Please design the last intermediate shaft of the gear train that tilts a robot's wrist, 200 a year.

Take the outer side of the inner bearing as zero. The shaft runs in two 32005 bearings, 25 mm bore and 15 mm wide, at 0 to 15 mm and 83 to 98 mm. Between them it drives the tilt gear, which lies at 18 to 56 mm: module 3, 70 teeth, 20°, profile shift -0.3, centre distance 127.5 mm. It is itself driven by a wheel with room from 59 to 82 mm. The wheel's bore will be made to suit your shaft, with a keyway for an 8 x 7 x 18 key.

The tilt gear's torque is limited to 1,330 N m, with peaks of 2,660 N m, and it reverses constantly. Everything runs in oil. The wheel must never slip, because the motor's position sensor is the only one on this axis.

What decides this shaft is the grip of the wheel. The pinion has 2 x 127.5 / 3 - 70 = 15 teeth, so the peak torque is 2,660 x 15 / 70 = 570 N m.

If I carried the bearings' 25 mm through under the wheel, a shrink fit with 0.05 mm of interference would hold about 470 N m, which is too little. I make the seat 30.06 mm for a 30 mm bore. That holds about 680 N m at a friction of 0.12, and the key covers the loose end of the tolerance. The wheel passes over the 25 mm journal and stops against a 36 mm shoulder.

The teeth have a shift of +0.3, which avoids undercut and balances the gear's -0.3. They are 40 mm wide, 1 mm past the gear on each side.

Pinion and shaft are one piece of 16MnCr5, turned, hobbed and carburised, with ground seats.

The part in CadQuery (millimetres):

```python
"""Axis 5 second shaft. It lies along z, and the brief's zero, the outer side of the inner bearing, is at z = 101."""

import math
import cadquery as cq


def polar(r, angle):
    return r * math.cos(math.radians(angle)), r * math.sin(math.radians(angle))


KEY_WIDTH, KEY_LENGTH = 8, 18  # DIN 6885 A
JOURNAL = 12.51
WHEEL_5B_SEAT = 15.03
FORK_WALL = 116
GEAR_RIM = 184
END_CHAMFER = 1
SEAT_CHAMFER = 0.5

# pinion 5b
MODULE = 3
TEETH = 15
SHIFT = 0.3
Z0, Z1 = 118, 158
BACKLASH = 0.075  # this gear's share of its mesh's play, as hobbed
TIP = MODULE * (TEETH / 2 + 1 + SHIFT)


def toothed():
    """The outline of a spur gear of 20 degrees, with a tooth on +x."""
    pitch_r, angle = MODULE * TEETH / 2, math.radians(20)
    base_r, root_r = pitch_r * math.cos(angle), TIP - 2.25 * MODULE
    thickness = MODULE * (math.pi / 2 + 2 * SHIFT * math.tan(angle)) - BACKLASH

    def half(r):
        roll = math.acos(min(base_r / r, 1))
        return math.degrees(thickness / (2 * pitch_r) + math.tan(angle) - angle - math.tan(roll) + roll)

    step = 360 / TEETH
    mid_r = base_r + 0.4 * (TIP - base_r)
    outline = cq.Workplane("XY", origin=(0, 0, Z0)).moveTo(*polar(root_r, -half(root_r)))
    for k in range(TEETH):
        a = k * step
        if k:
            outline = outline.lineTo(*polar(root_r, a - half(root_r)))
        outline = (
            outline.lineTo(*polar(base_r, a - half(base_r)))
            .threePointArc(polar(mid_r, a - half(mid_r)), polar(TIP, a - half(TIP)))
            .lineTo(*polar(TIP, a + half(TIP)))
            .threePointArc(polar(mid_r, a + half(mid_r)), polar(base_r, a + half(base_r)))
            .lineTo(*polar(root_r, a + half(root_r)))
        )
    return outline.close()


shaft = (
    cq.Workplane("XZ")
    .polyline([
        (0, 102), (JOURNAL - END_CHAMFER, 102), (JOURNAL, 102 + END_CHAMFER), (JOURNAL, FORK_WALL),
        (16, FORK_WALL), (16, Z1), (18, Z1), (18, 160),
        (WHEEL_5B_SEAT, 160), (WHEEL_5B_SEAT, GEAR_RIM - SEAT_CHAMFER), (WHEEL_5B_SEAT - SEAT_CHAMFER, GEAR_RIM),
        (JOURNAL, GEAR_RIM), (JOURNAL, 198 - END_CHAMFER), (JOURNAL - END_CHAMFER, 198), (0, 198),
    ])
    .close()
    .revolve(360, (0, 0), (0, 1))
)
pinion = toothed().extrude(Z1 - Z0)
key_seat = cq.Workplane("YZ", origin=(11, 0, 171.5)).slot2D(KEY_LENGTH, KEY_WIDTH, 90).extrude(5)

result = shaft.union(pinion).cut(key_seat)
```
